An air nozzle blows old solder off a soldering tip, and this part fixes the nozzle to a rod beside the cleaning box. The rod is vertical and 4 mm across; the nozzle is 6 mm across, passes beside the rod and points 10 degrees below level. Height, heading and reach are all set by hand at installation and must then hold, even if someone knocks the nozzle or its hose with 10 N at 40 mm from the rod. Hot solder beads and flux land on it. Two cleaning boxes in each of 300 machines a year need one each.

Two round bars cross without touching, so a short cylinder with two cross holes does the job. It lies level, 10 mm across and 21 mm long, turned from 303 stainless, which stands flux and hot beads.

The rod's hole is 4.1 mm, 6 mm from one end. The nozzle's is 6.1 mm, at 13.5 mm, and drilled 10 degrees off square to the rod, so the dip is built in and nobody has to set it. Between the holes 2.4 mm of metal remains, and beside the nozzle just under 2 mm.

An M3 thread runs in from each end to the nearer hole, so each bar has its own lock and can be set without losing the other. A set screw at 0.5 N m presses with about 830 N. Friction on both sides of the rod holds 2 × 0.15 × 830 × 2 = 500 N mm, against 400 N mm from the knock. Screws 4 mm long end within the body.

The model, in CadQuery:

```python
"""Cross clamp. The rod passes along Y and the nozzle across it; a screw in each end locks them."""

import cadquery as cq

LEAD_IN = 0.5
ROD_HOLE = 4.1
NOZZLE_DIP = 10
NOZZLE = (6, 2, 40, 12)
CROSS_CLAMP = (10, 21)
CROSS_CLAMP_HOLES = (6, 13.5)


def tapped(m, z, depth):
    return cq.Workplane("XY", origin=(0, 0, z)).circle(m / 2).extrude(depth)


(d, long), (rod, nozzle) = CROSS_CLAMP, CROSS_CLAMP_HOLES

rod_hole = cq.Workplane("XZ", origin=(0, 0, rod)).circle(ROD_HOLE / 2).extrude(d, both=True)
nozzle_hole = (
    cq.Workplane("YZ", origin=(0, 0, nozzle))
    .circle((NOZZLE[0] + 0.1) / 2)
    .extrude(d, both=True)
    .rotate((0, 0, 0), (0, 0, 1), NOZZLE_DIP)
)

result = (
    cq.Workplane("XY")
    .circle(d / 2)
    .extrude(long)
    .faces("<Z or >Z")
    .edges()
    .chamfer(LEAD_IN)
    .cut(rod_hole)
    .cut(nozzle_hole)
    .cut(tapped(3, 0, rod))
    .cut(tapped(3, nozzle, long - nozzle))
)
```
